At the robot's front right corner, seen from ahead, a four-armed silicone cross snaps a leg module between two positions. Design the fixed frame that holds the cross's ends.

Datum: the cross's axis, x outboard, y aft from the chassis's front edge, z up. The chassis is a 4 mm plate with its underside at z = 2 and its side edge at x = −16.5. It has 3 mm holes at x = −22.5, y = 5 and 16, for 2.2 mm tapping screws that reach 5.5 mm below it. The cross lies at y = −2 to 8. On each diagonal, 12.5 mm out, begins a shank 3 mm wide and 3 mm long; then a head 4.7 mm wide tapers to 0.8 mm over 2 mm. The arms are compressed and push outward.

An 18 mm cap and a 16 mm boss turn with the hub, and so does a lever at y = 11 to 14. Its two arms, 6 mm wide, reach 29 mm up and down from the axis and swing 45° either side of upright. Snapping takes 91 N·mm. The ends must go in from the front and stay in, under water. Five a year.

The cross pushes outward into four corners, so a closed square ring suits it: 32 mm outside, 12 mm deep, with 2.5 mm sides. It clears the chassis's edge by 0.5 mm. The opening's corners are filled in to 12.5 mm from the axis to hold the sockets, which still leaves 25 mm for the 18 mm cap.

Each socket follows its arrow-shaped end with 0.05 mm play. The end snaps under a 0.5 mm lip at the front and stands on a 1 mm floor. Snapping loads each end sideways with only 91 / (4 × 15.5) = 1.5 N. A 0.8 mm slot past the tip and through the floor lets air and water out, so the head can seat.

A tab 6.5 mm thick runs inboard under the chassis and takes both screws, with a gusset to the ring. It crosses the lever's plane, but even at 45° the lever stays 5 mm clear of it.

Undercut lips and five pieces a year favour printed resin, built with the sockets open upward. Two pairs of 1.2 mm holes are spare.

The part in CadQuery (millimetres):

```python
"""Morph frame right.

x and z count from the cross's axis, but the chassis's front edge is at y = -83, not 0.
FRAME_SCREWS counts x from the robot's middle, which is MORPH_X inboard of the axis.
"""

import math

import cadquery as cq

MORPH_X = 42
PILOT = 1.7
CHASSIS_Z = 2
CHASSIS_Y = (-83, 78)
ARM_T, ARROW_BARB, ARROW_L, SOCKET_PLAY = 3, 0.85, 2, 0.05
LIP, LIP_T, LIP_LEAD = 0.5, 1, 0.6  # each arrow snaps under a lip round its socket's mouth, and stands on the socket's floor
DRAIN_W = 0.8
MORPH_DRAIN = 2.5
SPARE_D = 1.2
FRAME, FRAME_WALL, FRAME_Y, FRAME_DEPTH = 32, 2.5, -86, 12
MORPH_NECK = 12.5
MORPH_SHANK = 3
MORPH_CROSS_T = 10
FRAME_SCREWS = [(19.5, -78), (19.5, -67)]


def arrow(neck, shank, grow=0):
    """The outline of a barbed end along x, whose shank starts at that radius, made larger all round by grow."""
    half = [
        (neck - 1, ARM_T / 2 + grow),
        (neck + shank, ARM_T / 2 + grow),
        (neck + shank, ARM_T / 2 + ARROW_BARB + grow),
        (neck + shank + ARROW_L + grow, 0.4 + grow / 3),
    ]
    return [(x, -y) for x, y in half] + half[::-1]


def sockets(body, y, neck, shank, depth, drain):
    """Four sockets in the front of a frame, each with a lead-in and a lip at its mouth and a drain at its tip."""
    seat, throat, mouth = [arrow(neck, shank, grow) for grow in (SOCKET_PLAY, -LIP, LIP_LEAD - LIP)]
    for angle in range(45, 360, 90):
        a = math.radians(angle)
        face = cq.Workplane(cq.Plane(origin=(0, y, 0), xDir=(math.cos(a), 0, math.sin(a)), normal=(0, -1, 0)))
        body = body.cut(face.workplane(offset=-LIP_T).polyline(seat).close().extrude(-depth))
        body = body.cut(
            face.polyline(mouth).close()
            .workplane(offset=-LIP_LEAD).polyline(throat).close()
            .workplane(offset=LIP_LEAD - LIP_T).polyline(throat).close()
            .loft(ruled=True, combine=False)
        )
        body = body.cut(
            face.workplane(offset=-LIP_T)
            .center(neck + shank + (ARROW_L + drain) / 2, 0)
            .rect(ARROW_L + drain, DRAIN_W)
            .extrude(-(depth + LIP_T))
        )
    return body


half, rear = FRAME / 2, FRAME_Y + FRAME_DEPTH
inboard, tab_rear = FRAME_SCREWS[0][0] - 6 - MORPH_X, FRAME_SCREWS[1][1] + 4
window = FRAME - 2 * FRAME_WALL

back = cq.Workplane("XZ", origin=(0, rear, 0))
opening = back.rect(window, window).extrude(FRAME_DEPTH).intersect(
    back.transformed(rotate=(0, 0, 45)).rect(2 * MORPH_NECK, 2 * MORPH_NECK).extrude(FRAME_DEPTH)
)
frame = back.rect(FRAME, FRAME).extrude(FRAME_DEPTH).edges("|Y").fillet(1.5).cut(opening)
frame = sockets(frame, FRAME_Y, MORPH_NECK, MORPH_SHANK, MORPH_CROSS_T, MORPH_DRAIN)

tab = cq.Workplane("XY", origin=(inboard, CHASSIS_Y[0], CHASSIS_Z - 6.5)).box(
    -half - inboard, tab_rear - CHASSIS_Y[0], 6.5, centered=False
)
gusset = (
    cq.Workplane("XZ", origin=(0, CHASSIS_Y[0], 0))
    .polyline([(inboard, CHASSIS_Z - 6.5), (-half, -half + 4), (-half, CHASSIS_Z - 6.5)])
    .close()
    .extrude(-2.5)
)
frame = frame.union(tab).union(gusset)

frame = (
    frame.copyWorkplane(cq.Workplane("XY", origin=(0, 0, CHASSIS_Z)))
    .pushPoints([(x - MORPH_X, y) for x, y in FRAME_SCREWS])
    .hole(PILOT, 6.5)
)
# a pair of spare holes in the top and in the outer side
middle = FRAME_Y + FRAME_DEPTH / 2
frame = (
    frame.copyWorkplane(cq.Workplane("XY", origin=(0, middle, half)))
    .pushPoints([(-1.5, 0), (1.5, 0)])
    .hole(SPARE_D, FRAME_WALL)
)
frame = (
    frame.copyWorkplane(cq.Workplane("YZ", origin=(half, middle, 0)))
    .pushPoints([(0, -1.5), (0, 1.5)])
    .hole(SPARE_D, FRAME_WALL)
)

result = frame
```
